The cast base of a robot arm is open underneath, where its first motor goes in. Design the part that closes it. Datum: the arm's vertical axis, x to the rear.

- Recess in the base: 5 mm deep, round in front with radius 80.5 mm, sides at y ±80.5, rear at x 166.5 with 20 mm corners. The opening inside it is 66 mm to each side and ends at x 152.
- M4 threads at (-62.4, ±36), (40, ±72) and (135, ±72).
- A 10 mm air hose rises on the axis through a grommet for a 16 mm hole.
- A driver must reach screws at (61.6, ±48) and (81.6, ±48); plugs for 12 mm holes close these ways. All rubber rims are 1.5 mm thick.
- Inside, a cable bracket needs M5 studs at (123, -42) and (143, -42), and an earth wire one at (134, 36).
- Nothing may stand below the base's foot. 100 a year.

This is a flat cover that carries little more than a cable tie, so I cut it by laser from 3.04 mm 5052 sheet. The outline follows the recess with 0.5 mm of gap and overlaps the opening by 14 mm, which leaves room for the screws.

The depth has to be shared out. Screwed against the recess floor, the plate leaves 5 - 3.04 = 1.96 mm below it, enough for the 1.5 mm rubber rims. Screw heads would not fit there, so the six M4 holes are countersunk. The cone is 2.35 mm deep, which this sheet can take.

The laser also cuts the 16 mm hose hole and the four 12 mm driver holes. The screw holes and the three 5 mm holes for pressed-in studs are drilled in a jig. With studs, the bracket goes on before the plate is closed, and no loose screw has to be held from below.

The part in CadQuery (millimetres):

```python
"""Bottom plate. Its underside lies on z = 0, with z up into the base."""

import math
import cadquery as cq

CLEAR = {3: 3.4, 4: 4.5, 5: 5.5, 6: 6.6, 8: 9, 10: 11, 12: 13.5}
COUNTERSINK = {3.4: 6.9, 4.5: 9.2, 5.5: 11.4}
MEDIUM = 3.04


def polar(radius, angle):
    return radius * math.cos(math.radians(angle)), radius * math.sin(math.radians(angle))


def corners(x, y, centre=(0, 0)):
    return [(centre[0] + i * x / 2, centre[1] + j * y / 2) for i, j in ((-1, -1), (1, -1), (1, 1), (-1, 1))]


def both_sides(spots):
    return [*spots, *[(x, -y) for x, y in reversed(spots) if y]]


PLATE_SLOTS = corners(20, 96)


def pitch_radius(pitch, teeth):
    return teeth * pitch / (2 * math.pi)


def centres(pitch, small, large, teeth):
    """The distance between the pulleys at which the belt is taut."""
    straight = pitch * (teeth - (small + large) / 2)
    return (straight + math.sqrt(straight ** 2 - 8 * pitch_radius(pitch, large - small) ** 2)) / 4


BOTTOM_OPENING = (66, 152)  # half width and rear end
BOTTOM_SCREWS = both_sides([polar(72, 150), (40, 72), (135, 72)])


def base_plan(radius, rear):
    return (
        cq.Workplane("XY")
        .moveTo(0, -radius)
        .lineTo(rear, -radius)
        .lineTo(rear, radius)
        .lineTo(0, radius)
        .threePointArc((-radius, 0), (0, -radius))
        .close()
    )


BRACKET_SPAN = 20
AIR_HOLE = 16  # the vacuum line rises along J1
J1_CENTRES = centres(pitch=5, small=30, large=44, teeth=66)
J1_PORTS = [(J1_CENTRES + x, y) for x, y in PLATE_SLOTS]  # a driver reaches the J1 motor plate's screws from under the stand
BASE_TIE = (133, -42)  # midway between the cable bracket's studs
BOTTOM_BRACKET = corners(BRACKET_SPAN, 0, BASE_TIE)[:2]
BOTTOM_EARTH = (134, 36)

plate = (
    base_plan(BOTTOM_OPENING[0] + 14, BOTTOM_OPENING[1] + 14)
    .extrude(MEDIUM)
    .edges("|Z and >X")
    .fillet(20)
)

plate = (
    plate.faces(">Z")
    .workplane(origin=(0, 0, 0))
    .hole(AIR_HOLE)
    .pushPoints(J1_PORTS)
    .hole(12)
    .pushPoints([*BOTTOM_BRACKET, BOTTOM_EARTH])
    .hole(5)
)

# countersunk from the underside
underside = cq.Workplane(cq.Plane(origin=(0, 0, 0), xDir=(1, 0, 0), normal=(0, 0, -1)))
result = (
    plate.copyWorkplane(underside)
    .pushPoints(BOTTOM_SCREWS)
    .cskHole(CLEAR[4], COUNTERSINK[CLEAR[4]], 90)
)
```
